A transformer's low-voltage coil is wound from aluminium foil, 490 mm wide. Its inner end needs a conductor that brings the current out over the top.

Radii are from the coil's axis, heights from the coil's foot.

- The foil's inside is at radius 96.5 mm, the tube it is wound on at 87.5 mm. The oil duct between them has a gap 44 mm wide for this conductor.
- The foil's end is joined to it over the full 490 mm.
- The coil's other end conductor crosses outward at heights 500 to 506.4 mm.
- A steel clamp lies above, underside at 534 mm, out to 127.5 mm from the axis.
- Between clamp and coil stands a block of densified wood, 83 to 121 mm from the axis. The conductor passes through its notch, which is 64 mm wide and has its roof at height 524 mm.
- An upright aluminium lead, 40 x 6.35 mm, begins at height 560 mm, its outer face 156 mm from the axis.
- 577 A continuous, in hot oil.
- 450 a year.

Between the tube and the foil there are 9 mm. A flat of 38.1 x 6.35 mm fits: its outer corners touch the foil at radius 96.5 mm and its back clears the tube by 0.75 mm. It carries 577 A at 2.4 A/mm², which oil can cool. Aluminium 1350 welds directly to both foil and lead.

The bar runs straight up for the foil's whole width, so every part of the foil feeds it through one long weld. Above the coil it turns outward with its underside at 516 mm. That leaves about 10 mm of oil over the other conductor and 12 mm under the clamp. The wooden block fills 10 mm of the latter, so the bar clears the roof of its notch by just under 2 mm and can't be set higher. It then turns up again, 22 mm outside the clamp, and ends at 560 mm in line with the lead. This puts the butt weld 70 mm above the coil's paper.

Both bends have an inside radius of 9.5 mm, one and a half thicknesses, to avoid cracks. The bar is cut from stock flat and bent, with no holes.

The model, in build123d:

```python
"""Start bar. z = 0 is the coil's foot; y points away from the coil's axis, which lies at y = -94.6."""

from math import sqrt
from build123d import *

INCH = 25.4
FLAT_6 = 6.35
BAR_BEND = 1.5  # inside radius of a bent bar, in thicknesses
COIL_H = 490
LV_COIL_D = (193, 245)
COIL_BAR_W = 1.5 * INCH
LEAD_X = 156
START_X = sqrt(LV_COIL_D[0] ** 2 - COIL_BAR_W**2) / 2
START_RISE = 26
LEAD_RISE = 70


def outline(points, radius=0):
    """A polygon that faces +z, its corners rounded if a radius is given."""
    clockwise = sum(a[0] * b[1] - b[0] * a[1] for a, b in zip(points, [*points[1:], points[0]])) < 0
    with BuildSketch() as sketch:
        Polygon(*(points[::-1] if clockwise else points), align=None)
        if radius:
            fillet(sketch.vertices(), radius)
    return sketch.sketch


def beside(points, by):
    """The line that runs to the left of the one through the points."""
    ways = [(Vector(b) - Vector(a)).normalized() for a, b in zip(points, points[1:])]
    normals = [Vector(-way.Y, way.X) for way in ways]
    pairs = zip([normals[0], *normals], [*normals, normals[-1]])
    return [tuple(Vector(p) + (m + n) * (by / (1 + m.dot(n))))[:2] for p, (m, n) in zip(points, pairs)]


def folded(points, t, radius=None):
    """Section of a sheet folded at the points; the metal lies to their left. The inside radius is one thickness unless given."""
    radius, left = radius or t, beside(points, t)
    with BuildSketch() as sketch:
        add(outline([*points, *left[::-1]]))
        for a, b, c, twin in zip(points, points[1:], points[2:], left[1:]):
            turns_left = (Vector(b) - Vector(a)).cross(Vector(c) - Vector(b)).Z > 0
            inner, outer = (twin, b) if turns_left else (b, twin)
            fillet(sketch.vertices().sort_by_distance((*inner, 0))[0], radius)
            fillet(sketch.vertices().sort_by_distance((*outer, 0))[0], radius + t)
    return sketch.sketch


def coil_bar_line(rise, reach):
    """Up through the coil, out under the clamp and up again to the weld, well away from the paper."""
    return [(0, 0), (0, COIL_H + rise), (reach, COIL_H + rise), (reach, COIL_H + LEAD_RISE)]


START_LINE = coil_bar_line(START_RISE, LEAD_X - START_X)


def formed_bar(points, width, thickness):
    """Adds a flat bar whose one face follows (y, z) points."""
    extrude(Plane.YZ * folded(points, thickness, BAR_BEND * thickness), width / 2, both=True)


line = START_LINE

with BuildPart() as bar:
    formed_bar(line, COIL_BAR_W, FLAT_6)

result = bar.part
```
